This part steers a pallet truck's drive unit, which hangs from it, through ±93°. From its underside and the steering axis: a 22-tooth, module 2 pinion runs 152 mm away; a slewing bearing's outer ring, 210 mm outside and 147.5 mm inside, sits at 20 mm height with twelve M8 screws on a 187 mm circle, and its inner ring must turn free. The unit below offers M8 threads at (52, ±45), (82, ±47) and (-31, ±47) mm and 6 mm dowels at (68, ±20) and (-31, ±31) mm. A 59.7 mm cable tube passes the centre, its flange resting at 18 mm with M5 screws 37 mm either side, and a 12 mm stop peg stands at (0, 117) mm. Steering torque peaks at 400 N m, the wheel carries 6.1 kN; 200 a year.

Gear and top plate are one piece, which saves a joint and its height. The pinion and centre distance give 2 x 152 / 2 - 22 = 130 teeth. At 400 N m the tooth force is 3.1 kN, a nominal 70 MPa over the 22 mm face. Tempered 42CrMo4 carries that without case-hardening, which could warp so wide a ring. A forged ring is turned, drilled and hobbed; teeth run all round, as the hob does.

A recess 2 mm deep centres the bearing's outer ring. Inside 160 mm the floor drops another 2 mm, so the inner ring turns free, and the tube's flange rests there round a 60 mm bore.

Six counterbores sink the yoke screws' heads below the bearing. Twelve M8 threads hold its outer ring, and two M5 threads the tube. The dowel holes are a slip fit, and the peg's, at 11.97 mm, a press fit.

The model, in CadQuery:

```python
"""Ring gear. The drive unit's top plate; its recess centres the steering bearing's outer ring."""

import math
import cadquery as cq

BACKLASH = 0.12
DOWEL_SLIP = 6.02
STEER = (2, 22, 130)
RING_T = 22
RING_PILOT = 2
RING_RELIEF = 160
RING_BORE = 60
SLEW_D = 210
SLEW_OUTER_PCD = 187
CASE_BOLTS = [(x, k * y) for x, y in ((52, 45), (82, 47)) for k in (-1, 1)]
SIDE_BOLTS = [(-31, -47), (-31, 47)]
CASE_DOWELS, SIDE_DOWELS = [(68, -20), (68, 20)], [(-31, -31), (-31, 31)]
PEG_R = 117
PEG_HOLE = 11.97
TUBE_SCREWS = [(0, -37), (0, 37)]
CLEAR = {3: 3.4, 4: 4.5, 5: 5.5, 6: 6.6, 8: 9, 10: 11, 12: 13.5}
PLAY = 0.04
LEAD_IN = 0.5


def polar(radius, angle):
    return radius * math.cos(math.radians(angle)), radius * math.sin(math.radians(angle))


def circle_of(pcd, count, start=0):
    return [polar(pcd / 2, start + k * 360 / count) for k in range(count)]


def arc(*points):
    return cq.Edge.makeThreePointArc(*(cq.Vector(x, y, 0) for x, y in points))


def teeth(module, count, shift=0):
    """Involute teeth, 20 degrees, with a tooth on +x."""
    pressure, pitch = math.radians(20), module * count / 2
    base, tip, root = pitch * math.cos(pressure), pitch + module * (1 + shift), pitch - module * (1.25 - shift)
    involute = lambda angle: math.tan(angle) - angle
    half = (module * (math.pi / 2 + 2 * shift * math.tan(pressure)) - BACKLASH) / (2 * pitch) + involute(pressure)
    low = max(base + 0.02, root + 0.3 * module)
    flank = [(r, math.degrees(half - involute(math.acos(base / r)))) for r in (low + (tip - low) * k / 4 for k in range(5))]
    foot = flank[0][1] + math.degrees(0.28 * module / root)
    side = [(root, foot), *flank, ((2 * root + low) / 3, (foot + 3 * flank[0][1]) / 4)]
    edges = []
    for turn in (k * 360 / count for k in range(count)):
        rising, falling = ([polar(r, turn + way * a) for r, a in side] for way in (-1, 1))
        edges += [
            arc(rising[0], rising[6], rising[1]), arc(rising[1], rising[3], rising[5]),
            arc(rising[5], polar(tip, turn), falling[5]),
            arc(falling[5], falling[3], falling[1]), arc(falling[1], falling[6], falling[0]),
            arc(falling[0], polar(root, turn + 180 / count), polar(root, turn + 360 / count - foot))]
    return cq.Wire.assembleEdges(edges)


SLEW_OUTER = circle_of(SLEW_OUTER_PCD, 12, 15)

seat = RING_T - RING_PILOT
bore_r, relief_r, pilot_r = RING_BORE / 2, RING_RELIEF / 2, (SLEW_D + PLAY) / 2

# Half section of the stepped bore, with its chamfers
recess = (
    cq.Workplane("XZ")
    .polyline([
        (0, 0), (bore_r + 1, 0), (bore_r, 1), (bore_r, seat - 3), (bore_r + 1, seat - 2),
        (relief_r, seat - 2), (relief_r, seat),
        (pilot_r, seat), (pilot_r, RING_T - LEAD_IN), (pilot_r + LEAD_IN, RING_T), (0, RING_T),
    ])
    .close()
    .revolve(360, (0, 0), (0, 1))
)

ring = cq.Workplane("XY").add(teeth(STEER[0], STEER[2])).toPending().extrude(RING_T).cut(recess)

# All holes start at the top face; the bolt heads sit 9 below the relief's floor
top = cq.Workplane("XY", origin=(0, 0, RING_T))
ring = (
    ring.copyWorkplane(top)
    .pushPoints([*CASE_BOLTS, *SIDE_BOLTS]).cboreHole(CLEAR[8], 14, RING_T - (seat - 2) + 9)
    .copyWorkplane(top).pushPoints(SLEW_OUTER).hole(8)
    .copyWorkplane(top).pushPoints(TUBE_SCREWS).hole(5)
    .copyWorkplane(top).pushPoints([*CASE_DOWELS, *SIDE_DOWELS]).hole(DOWEL_SLIP)
    .copyWorkplane(top).pushPoints([(0, PEG_R)]).hole(PEG_HOLE)
)

result = ring
```
